Under the loading deck of a delivery robot, a beam along each side carries a shelf frame that stands on the deck. Measured from the robot's centreline and the beam's middle, the frame's four M6 screws come up from below at 67 and 201 mm ahead and behind, 165 mm out; the beam is held up at 126 mm ahead and behind; and it must drop into an opening whose edges are 174 mm out, 255 mm ahead and 264 mm behind. The foremost screw passes down up to 200 N, and 400 beams are needed a year.

The beam is a straight 20 x 20 x 1.5 mm tube in S235, sawn to 504 mm. With its outer face 172 mm out it has 2 mm to the opening's side and 3 mm in front, so it also guides the frame in.

The largest bending moment is over the front support: 200 N x 75 mm = 15 N m. On a section modulus of 607 mm³ that is 25 MPa. The highest stress is at the screw holes 67 mm ahead: there the moment is still 15 x 193 / 252 = 11.5 N m, and the two holes leave a section modulus of about 360 mm³, which makes 32 MPa. S235 yields at 235 MPa, so the tube is strong enough.

Clamping across a hollow tube at an M6 screw's full torque would squash it. So the upper wall has 6.6 mm holes and the lower wall 10.5 mm holes, which let the M6 heads through to bear on the upper wall alone. The holes lie 3 mm outboard of the tube's middle, to meet the frame's screws. The pattern is the same from both ends, so the beam turned round fits the other side.

CAD program (FreeCAD, mm):

```python
"""Deck beam. The origin is in the tube's middle, 162 mm out from the robot's centreline; y points outward, z up."""

import FreeCAD as App
import Part
from FreeCAD import Vector

WIDTH = 360
CLEAR = {3: 3.4, 4: 4.5, 5: 5.5, 6: 6.6}  # ISO 273 clearance holes
HEAD_HOLE = 10.5  # lets an M6 head pass a tube's near wall, so that the screw clamps the far wall alone
BASE_X, BASE_Y = 265, WIDTH / 2
SIDE_FLANGE, FRONT_FLANGE = 6, 10  # the shell's top edge is folded in as a land for the gasket
SIDE_PLAY = 2
END_PLAY = 3
TUBE, TUBE_WALL, TUBE_R = 20, 1.5, 2
BEAM_Y, BEAM_L = BASE_Y - SIDE_FLANGE - SIDE_PLAY - TUBE / 2, 2 * (BASE_X - FRONT_FLANGE - END_PLAY)  # the beams lead the rack in between the shell's flanges
FRAME_BOLTS = (-201, -67, 67, 201)
FRAME_BOLT_Y = 165


def rounded_bar(length, width, height, radius):
    """Bar along x, centred on the origin, with its long edges rounded."""
    bar = Part.makeBox(length, width, height, Vector(-length / 2, -width / 2, -height / 2))
    return bar.makeFillet(radius, [e for e in bar.Edges if abs(e.Length - length) < 0.001])


def tube(length, width, height):
    """EN 10305-5 rectangular tube."""
    outside = rounded_bar(length, width, height, TUBE_R)
    inside = rounded_bar(length + 2, width - 2 * TUBE_WALL, height - 2 * TUBE_WALL, TUBE_R - TUBE_WALL)
    return outside.cut(inside)


def wall_screws(part, points):
    """M6 holes in a level tube's upper wall, reached through its lower one."""
    for x, y in points:
        part = part.cut(Part.makeCylinder(CLEAR[6] / 2, TUBE, Vector(x, y, 0)))
        part = part.cut(Part.makeCylinder(HEAD_HOLE / 2, TUBE, Vector(x, y, -TUBE)))
    return part


beam = tube(BEAM_L, TUBE, TUBE)
beam = wall_screws(beam, [(x, FRAME_BOLT_Y - BEAM_Y) for x in FRAME_BOLTS])

result = beam
Part.show(result)
```
